Three supports hold a stainless nozzle ring in front of a fog cannon's mouth, evenly spaced on a 392 mm circle. The ring is a hoop of 20 mm square tube with 3 mm corner radii; it weighs about 2.3 kg with nozzles and liquid. It must come off its base, a 2 mm aluminium collar with 6.6 mm holes, by M6 x 12 screws put in from behind. Between ring and collar there must be room for a 14 mm long feed boss and the 7 mm high hexagon of a hose fitting, whose tail runs on through a 22 mm hole in the collar. The cannon swings level, and jolts reach 5 g. It works in disinfectant mist; 150 supports are needed a year.

Boss and hexagon take 21 mm, so a post 25 mm long leaves 4 mm over the collar. The tube's flat is 14 mm wide between its corner radii, and a 12 mm round post stands on it with 1 mm to spare each side for its weld.

With the cannon level, a 5 g jolt puts about 38 N on each post, 35 mm from the collar. That is 1.3 N m, or about 8 MPa in the post.

The foot has a blind M6 thread, 12 mm deep. The screw uses 10 mm of it after passing the collar. The hole ends well short of the ring, so it cannot leak.

Stainless 304 welds to the ring and stands the mist, but chlorine-based disinfectants pit it where they dry, so they must be rinsed off after use. The post is tapped in 12 mm bright bar and parted off, so its outside needs no turning.

The model, in OpenSCAD:

```openscad
// Ring post.

$fn = 96;

eps = 0.01;
M6 = [6, 1, 5];  // diameter, pitch, tap drill
RING_POST_D = 12;
RING_POST_L = 25;
RING_POST_TAP = 12;


// A blind tapped hole from z = 0 down, drilled three pitches deeper than its thread.
module tapped_hole(thread, depth) {
    d = thread[0];
    pitch = thread[1];
    core = thread[2];
    deep = depth + 3 * pitch;
    rotate_extrude()
        polygon([
            [0, eps],
            [d / 2, eps],
            [d / 2, -depth],
            [core / 2, -depth],
            [core / 2, -deep],
            [0, -deep - 0.3 * core]
        ]);
}


difference() {
    cylinder(d = RING_POST_D, h = RING_POST_L);
    rotate([180, 0, 0])
        tapped_hole(M6, RING_POST_TAP);
}
```
